We need a rail to tie the front and back legs of a machine stand. One pattern must serve all five places in the stand, so ten a year.

The legs are 40 mm square with 8 mm slots, and their facing sides are 300 mm apart. Each leg has a 6.6 mm hole opposite the rail's axis, through which a 5 mm hexagon key reaches a screw head hanging in the slot.

Other 40 mm rails butt against this one's side, centred 170 and 260 mm from its front end. Each brings an M8 button screw in its own end. That 14 mm head must hang in your rail and be tightened from the far side with the same key.

In one place a castor with an M8 stem stands under the rail, 80 mm from the front end, and pushes up with as much as 650 N. Indoor use.

The rail must hang on slotted legs and let other rails hang on it, so it takes the same kind of section: 40 × 40 mm extruded aluminium with 8 mm slots. Saw, drill and anodise; ten a year need no fixture beyond a drill jig.

It is cut to 300 mm. The section's core is tapped M8, 22 mm deep, at both ends for button screws whose heads slide into the legs' slots.

Two 6.6 mm holes cross the rail at 170 and 260 mm. They pass the key to the screws of the butting rails. Drilling both in every rail keeps one pattern for five places.

The castor is the worst load: 650 × 80 × 220 / 300 = 38,000 N mm. The section modulus is about 5,800 mm³, so the stress is under 7 MPa. The holes lie at mid-height, where they cost almost no strength. The castor's nut sits in the lower slot and needs no hole.

The model, in CadQuery:

```python
"""Cross rail, drawn on end: z runs from its front end to the back, and x lies level across it in the stand."""

import cadquery as cq

CORE = 6.8  # M8
TAP, THREAD = 8, 22

SECTION, SECTION_R = 40, 4
HALF = SECTION / 2
SLOT_LIP = 4.5
SLOT_FORM = [(4.1, HALF), (4.1, HALF - SLOT_LIP), (10, HALF - SLOT_LIP), (10, 13), (5, 7.8)]  # half a slot
VOID, VOID_AT = 5, 15  # hollow in each corner
FRAME_W = 380
CROSS_RAIL_L = FRAME_W - 2 * SECTION
STRETCHER_Y = 210
REAR_RAIL_Y = 300  # like STRETCHER_Y, a butting rail's axis, from the front legs' outer face
KEY_HOLE = 6.6  # lets the hexagon key through to a screw in the far slot

length = CROSS_RAIL_L

bar = (
    cq.Workplane("XY")
    .rect(SECTION, SECTION)
    .extrude(length)
    .edges("|Z")
    .fillet(SECTION_R)
    .faces(">Z")
    .workplane(origin=(0, 0, 0))
    .rarray(2 * VOID_AT, 2 * VOID_AT, 2, 2)
    .rect(VOID, VOID)
    .cutThruAll()
    .faces(">Z")
    .workplane(origin=(0, 0, 0))
    .hole(CORE)
)

slot = (
    cq.Workplane("XY")
    .polyline(SLOT_FORM[::-1] + [(-x, y) for x, y in SLOT_FORM])
    .close()
    .extrude(length)
)
for i in range(4):
    bar = bar.cut(slot.rotate((0, 0, 0), (0, 0, 1), 90 * i))

# end threads
for end in ("<Z", ">Z"):
    bar = bar.faces(end).workplane(origin=(0, 0, 0)).hole(TAP, THREAD)

key_holes = (
    cq.Workplane("YZ")
    .pushPoints([(0, STRETCHER_Y - SECTION), (0, REAR_RAIL_Y - SECTION)])
    .circle(KEY_HOLE / 2)
    .extrude(HALF, both=True)
)

result = bar.cut(key_holes)
```
